This gear tilts the last link of a robot's wrist and also forms one of the link's two journals. All distances are along the tilt axis from the wrist's centre. The link is a steel block with a 35.04 mm bore from 26 down to a floor at 22 mm. Behind that floor a cavity begins 9 mm forward of the axis, so nothing may be anchored there. A sealed bearing, 35 × 47 × 7 mm, sits from 29 to 36 mm, and its inner ring needs a shoulder at 36. The driving pinion has 11 teeth, module 0.8, shift +0.4, at 43.2 mm centre distance. The gear turns in greased room 82 mm across, from 36 to 48 mm; a hollow in the cover, 51 mm across at its mouth, goes on to 58 mm. The ratio is 8.8:1 and peak torque 40 N·m, reversing. 1,000 a year.

A ratio of 8.8 on 11 teeth gives 97 teeth, 78.6 mm across the tips with a shift of −0.4. The teeth are 8 mm wide, from 38.5 to 46.5 mm. At peak they carry 40 / 0.0388 = 1.03 kN, so I use 16MnCr5, case-hardened and ground.

Gear and journal are one piece, which keeps the teeth true to the bearing. The 35.01 mm journal runs from 22 to 36 mm, through the bearing and into the block's bore, which centres it. A 38.5 mm collar, 2.5 mm thick, bears on the inner ring and holds the gear off the outer one.

Three 5.5 mm screw holes sit at the top, rear and bottom of an 11 mm radius, and two 4 mm pin holes between them, so all stay clear of the cavity. The pins take the torque. They stand 16.3 mm apart, so each bears 40 / 0.0163 = 2.5 kN, where a 4 mm spring pin shears at 5.6 kN. The screws only clamp, and their heads stand out to 51.5 mm, inside the cover's hollow.

The model, in CadQuery:

```python
"""Tilt gear."""

import math
import cadquery as cq

SHIFT, BACKLASH = 0.4, 0.02  # each wheel's teeth are thinned by this, in modules
WRIST_GEAR = (0.8, 97, -SHIFT)  # module, count, shift
SEAT = 0.01
CLEAR = {5: 5.5}


def tip_d(teeth):
    module, count, shift = teeth
    return module * (count + 2 + 2 * shift)


def polar(r, angle):
    return r * math.cos(math.radians(angle)), r * math.sin(math.radians(angle))


def flank(module, count, shift, r, play=BACKLASH):
    """Half the angle of an involute tooth at radius r, in degrees; 20 degrees of pressure."""
    pressure = math.radians(20)
    roll = math.acos(min(1, module * count / 2 * math.cos(pressure) / r))
    return math.degrees((math.pi / 2 + 2 * shift * math.tan(pressure) - play) / count + math.tan(pressure) - pressure - math.tan(roll) + roll)


def tooth_gaps(teeth, z0, z1):
    """The gaps of a spur gear, one tooth on +x."""
    module, count, _ = teeth
    tip, pitch = tip_d(teeth) / 2 + 0.05, 360 / count
    root = tip_d(teeth) / 2 - 2.25 * module
    radii = (root, (root + tip) / 2, tip)
    gaps = cq.Workplane("XY", origin=(0, 0, z0)).circle(tip + 2)
    for k in range(count):
        rising = [polar(r, k * pitch - flank(*teeth, r)) for r in radii]
        falling = [polar(r, k * pitch + flank(*teeth, r)) for r in radii[::-1]]
        gaps = gaps.lineTo(*rising[0]) if k else gaps.moveTo(*rising[0])
        gaps = gaps.threePointArc(*rising[1:]).lineTo(*falling[0]).threePointArc(*falling[1:])
    return gaps.close().extrude(z1 - z0, combine=False)


WRIST_FLOOR = 36
TILT_BEARING = (35, 47, 7)
WRIST_TEETH = (38.5, 46.5)
TILT_PILOT_Y = 22
TILT_SCREWS = [polar(11, a) for a in (90, 180, 270)]
TILT_PINS = [polar(11.5, a) for a in (135, 225)]  # they carry the tilt's torque
TILT_COLLAR = 38.5
CHAMFER = 0.4

pilot_r, collar_r, tip_r = (TILT_BEARING[0] + SEAT) / 2, TILT_COLLAR / 2, tip_d(WRIST_GEAR) / 2

gear = (
    cq.Workplane("XZ")
    .polyline([
        (0, TILT_PILOT_Y),
        (pilot_r - CHAMFER, TILT_PILOT_Y),
        (pilot_r, TILT_PILOT_Y + CHAMFER),
        (pilot_r, WRIST_FLOOR),
        (collar_r - CHAMFER, WRIST_FLOOR),
        (collar_r, WRIST_FLOOR + CHAMFER),
        (collar_r, WRIST_TEETH[0]),
        (tip_r - CHAMFER, WRIST_TEETH[0]),
        (tip_r, WRIST_TEETH[0] + CHAMFER),
        (tip_r, WRIST_TEETH[1] - CHAMFER),
        (tip_r - CHAMFER, WRIST_TEETH[1]),
        (0, WRIST_TEETH[1]),
    ])
    .close()
    .revolve(360, (0, 0), (0, 1))
)

for places, d in ((TILT_SCREWS, CLEAR[5]), (TILT_PINS, 4)):
    gear = gear.faces(">Z").workplane(origin=(0, 0, WRIST_TEETH[1])).pushPoints(places).hole(d)

result = gear.cut(tooth_gaps(WRIST_GEAR, *WRIST_TEETH))
```
